- Housing of a right-angle vacuum valve with a 16 mm bore.
- Datum: the inlet flange's face, z = 0, on the valve's axis.
- Inlet stub: comes up the axis; its 17.9 mm end is the valve's seat, at z = 25. Outlet stub: same end, square to the axis at z = 40. Its flange face is 40 mm from the axis. Each has a 19 mm shoulder 20 mm behind its flange face, which rests against the body and sets how far the stub goes in. Both are joined for good.
- A closing disc, 25 mm across, lifts 5 mm from the seat. Gas must pass round it with no less area than in the bore.
- Lid at z = 72: 60 mm across, with a 33.92 mm pilot 2 mm deep and four 4.5 mm holes on a 51 mm circle at 45°. It must come off and seal again. Its M4 cap screws enter from under the housing's flange and screw into the actuator on top of the lid; two of them also hold the valve's 2 mm bracket against the underside of that flange, with a recess of 20.5 mm radius in its edge to clear the body.
- Pipe clamps need the space below z = 6 and beyond 34 mm from the axis at the outlet.
- Vacuum inside, room air outside.
- Yearly need: 200.

Flow settles the bore. Round a 25 mm disc, a 34 mm bore leaves a ring of 417 mm², twice the 201 mm² of a 16 mm pipe. With a 3 mm wall the body is 40 mm across. Atmosphere hardly stresses that; the wall is there to hold the stubs.

The shape is round about one axis, so it is turned from 304 bar, and the outlet is milled afterwards. Two 18 mm sockets take the stubs with 0.1 mm of play for vacuum brazing. The floor runs from z = 20 to 23, so the seat stands 2 mm proud of it and the disc touches nothing else.

At the top is a flange, 60 across and 6 thick. An O-ring groove in its face starts at 38 mm and is 1.5 deep, a quarter less than a 2 mm cord. The four screw holes lie outside the groove, so they need no seal of their own. At 51 mm their circle also leaves 2 mm between an M4 cap head and the body. The bore itself centres the lid's pilot.

CAD program (FreeCAD, mm):

```python
"""Valve body. The inlet stub is brazed into its floor and the outlet stub into its side."""

import math
import FreeCAD as App
import Part
from FreeCAD import Vector

LEFT = Vector(-1, 0, 0)
UP = Vector(0, 0, 1)
DOWN = Vector(0, 0, -1)


def bolt_circle(d, count, start=90):
    return [(d / 2 * math.cos(a), d / 2 * math.sin(a)) for a in (math.radians(start + 360 * k / count) for k in range(count))]


CLEAR = {2.5: 2.9, 3: 3.4, 4: 4.5, 5: 5.5, 6: 6.6}  # ISO 273
KF_LEG = 40
VALVE_SEAT = 25
SEAT_PROUD = 2
VALVE_D, VALVE_BORE, VALVE_SOCKET, VALVE_TOP, VALVE_FLANGE, VALVE_FLANGE_T = 40, 34, 18, 72, 60, 6
VALVE_FOOT = KF_LEG - VALVE_D / 2
VALVE_HOLES, VALVE_SEAL, VALVE_CORD = bolt_circle(51, 4, 45), 38, 2
FOOT_CHAMFER = 1


def hole(at, way, d, depth):
    """A hole that goes in against way."""
    return Part.makeCylinder(d / 2, depth, at, way * -1)


def turned(*points):
    """Revolves an outline of (diameter, z) about z."""
    outline = [Vector(d / 2, 0, z) for d, z in points]
    section = Part.Face(Part.makePolygon(outline + outline[:1]))
    return section.revolve(Vector(0, 0, 0), UP, 360)


def gland(bore, cord, squeeze=0.25):
    """Outside diameter and depth of a face groove for an O-ring."""
    return round(bore + 2.8 * cord, 1), round((1 - squeeze) * cord, 1)


def seal_groove(top, bore, *ring):
    """Its inner wall backs the O-ring on the vacuum side."""
    outer, depth = gland(bore, *ring)
    return turned((bore, top), (outer, top), (outer, top - depth), (bore, top - depth))


floor, neck = VALVE_SEAT - SEAT_PROUD, VALVE_TOP - VALVE_FLANGE_T
body = turned(
    (0, VALVE_FOOT),
    (VALVE_D - 2 * FOOT_CHAMFER, VALVE_FOOT),
    (VALVE_D, VALVE_FOOT + FOOT_CHAMFER),
    (VALVE_D, neck),
    (VALVE_FLANGE, neck),
    (VALVE_FLANGE, VALVE_TOP),
    (VALVE_BORE, VALVE_TOP),
    (VALVE_BORE, floor),
    (0, floor),
)
for at, way in ((Vector(0, 0, 0), DOWN), (Vector(-KF_LEG, 0, KF_LEG), LEFT)):
    body = body.cut(hole(at, way, VALVE_SOCKET, KF_LEG))
body = body.cut(seal_groove(VALVE_TOP, VALVE_SEAL, VALVE_CORD))
for x, y in VALVE_HOLES:
    body = body.cut(hole(Vector(x, y, VALVE_TOP), UP, CLEAR[4], VALVE_FLANGE_T))

result = body
Part.show(result)
```
